- Houses a wheel's spur gears and carries its gear motor. One shape must serve all four corners of the robot: 200 a year.
- Datum: axle centre on the open face; y toward the motor, z outboard.
- Gears: tip diameters 70.5 at the axle and 49.5 at y = 57, between z = −2 and −18.
- Axle's inner bearing: 6004 (42 x 12), z −26 to −38; its outer ring slides, with 0.4 of end play.
- Reducer: mounts at z = −42, pilot 40, four M5 threads on a 52 circle. Its screws go in from the gear side.
- Cover plate on z = 0: 5.5 holes at (±35, 36), (±34, 86); 4 mm dowels at (±37, 22).
- Tie to the opposite case: M6 screws, three at 22 pitch, at z = −34. It lies on either flank, centred at y = 57, or on the middle of the motor end, by corner.
- Loads: 850 N at the bearing, 28 N m from the reducer, 37 N m through the tie.
- Grease inside, splashes outside.

Two bores must be true to each other and to the dowels, so the case is milled from 6061-T6 plate with all of them cut in one set-up.

Outside it is a slab 42 deep, round about the axle and 84 wide, ending at y = 96. The gear room is 26 deep. Its radius of 37 clears the big gear by 1.75. About the pinion it is 32, more than the gear needs, so that the reducer's screw heads fit in from inside. Their counterbores leave 10 mm of metal: 28 N m is 270 N per screw.

The bearing seat is 42.02 and 12.4 deep, so the ring can slide. A 36 relief keeps the inner ring free and leaves a closed floor of 3 mm.

Both flanks and the end get the tie's three M6 threads, 12 deep, so one case fits every corner. The cover's M5 threads are 14 deep.

The part in FreeCAD (millimetres):

```python
"""Gear case. Packed with grease; its faces to plate and reducer take a flange sealant."""

import math
import FreeCAD as App
import Part
from FreeCAD import Vector

MODULE = 1.5
PINION_TEETH = 31
GEAR_TEETH = 45
CENTRES = MODULE * (PINION_TEETH + GEAR_TEETH) / 2
REDUCER_PILOT = 40
REDUCER_PCD = 52
CASE_R, CASE_TOP, CASE_H, CASE_ROOM, GEAR_ROOM, PINION_ROOM = 42, 96, 42, 26, 37, 32
CASE_SCREWS = [(s * x, y) for s in (1, -1) for x, y in ((35, 36), (34, 86))]
CASE_DOWELS = [(37, 22), (-37, 22)]
BEARING_OD, BEARING_W, BEARING_RELIEF, END_FLOAT = 42.02, 12, 36, 0.4  # H7 seat of a 6004: its outer ring slides
DOWEL_D = 4
CASE_THREAD = 14
TIE_PITCH = 22
TIE_Z = 8 - CASE_H
THREAD = {3: 0.5, 4: 0.7, 5: 0.8, 6: 1, 8: 1.25}
CLEAR = {3: 3.4, 4: 4.5, 5: 5.5, 6: 6.6, 8: 9}


def polar(r, degrees, about=(0, 0)):
    return about[0] + r * math.cos(math.radians(degrees)), about[1] + r * math.sin(math.radians(degrees))


def ring_of(r, count, start=0, about=(0, 0)):
    return [polar(r, start + 360 * k / count, about) for k in range(count)]


def holes(z, points, d, depth):
    """Cylinders that go down from height z."""
    return [Part.makeCylinder(d / 2, depth, Vector(x, y, z - depth)) for x, y in points]


def stepped(point, normal, r, depth, core, floor, tip):
    """A blind hole into the face with this normal: radius r to depth, core to floor, then a cone of height tip."""
    inward = normal * -1
    bottom = point + inward * floor
    return [
        Part.makeCylinder(r, depth, point, inward),
        Part.makeCylinder(core, floor, point, inward),
        Part.makeCone(core, 0, tip, bottom, inward),
    ]


def tapped(points, normal, d, depth):
    """Blind threads, with the core drilled two pitches deeper."""
    core, floor = round(d - THREAD[d] + 0.01, 1) / 2, depth + 2 * THREAD[d]
    tools = []
    for p in points:
        tools += stepped(p, normal, d / 2, depth, core, floor, 0.6 * core)
    return tools


X, Y, Z = Vector(1, 0, 0), Vector(0, 1, 0), Vector(0, 0, 1)


def case_face(z):
    """The gear case's outline: the axle at the origin, the motor along +y."""
    r, top, corner = CASE_R, CASE_TOP, 8
    u, v, m = r - corner, top - corner, corner * math.sqrt(0.5)
    edges = [
        Part.Arc(Vector(-r, 0, z), Vector(0, -r, z), Vector(r, 0, z)),
        Part.LineSegment(Vector(r, 0, z), Vector(r, v, z)),
        Part.Arc(Vector(r, v, z), Vector(u + m, v + m, z), Vector(u, top, z)),
        Part.LineSegment(Vector(u, top, z), Vector(-u, top, z)),
        Part.Arc(Vector(-u, top, z), Vector(-u - m, v + m, z), Vector(-r, v, z)),
        Part.LineSegment(Vector(-r, v, z), Vector(-r, 0, z)),
    ]
    return Part.Face(Part.Wire([e.toShape() for e in edges]))


def reducer_screws():
    return ring_of(REDUCER_PCD / 2, 4, 45, (0, CENTRES))


def tie_screws(way):
    """Screws of the tie plate on a face of the gear case: a flank (1, -1) or the end (0)."""
    if way:
        return [Vector(way * CASE_R, CENTRES + k * TIE_PITCH, TIE_Z) for k in (-1, 0, 1)]
    return [Vector(k * TIE_PITCH, CASE_TOP, TIE_Z) for k in (-1, 0, 1)]


case = case_face(-CASE_H).extrude(Vector(0, 0, CASE_H))

tools = holes(0, [(0, 0)], 2 * GEAR_ROOM, CASE_ROOM)
tools += holes(0, [(0, CENTRES)], 2 * PINION_ROOM, CASE_ROOM)
tools += holes(-CASE_ROOM, [(0, 0)], BEARING_OD, BEARING_W + END_FLOAT)
tools += holes(-CASE_ROOM, [(0, 0)], BEARING_RELIEF, BEARING_W + 1)
tools += holes(0, [(0, CENTRES)], REDUCER_PILOT, CASE_H)
# lead-in chamfer of the bearing seat
tools.append(Part.makeCone(BEARING_OD / 2, BEARING_OD / 2 + 0.5, 0.5, Vector(0, 0, -CASE_ROOM - 0.5)))
tools += holes(-CASE_ROOM, reducer_screws(), 9.5, 6)
tools += holes(0, reducer_screws(), CLEAR[5], CASE_H)
tools += tapped([Vector(x, y, 0) for x, y in CASE_SCREWS], Z, 5, CASE_THREAD)
for way in (-1, 0, 1):
    tools += tapped(tie_screws(way), X * way if way else Y, 6, 12)
for x, y in CASE_DOWELS:
    tools += stepped(Vector(x, y, 0), Z, DOWEL_D / 2, 8, DOWEL_D / 2 - 0.1, 9, 1.1)

for tool in tools:
    case = case.cut(tool)

result = case.removeSplitter()
Part.show(result)
```
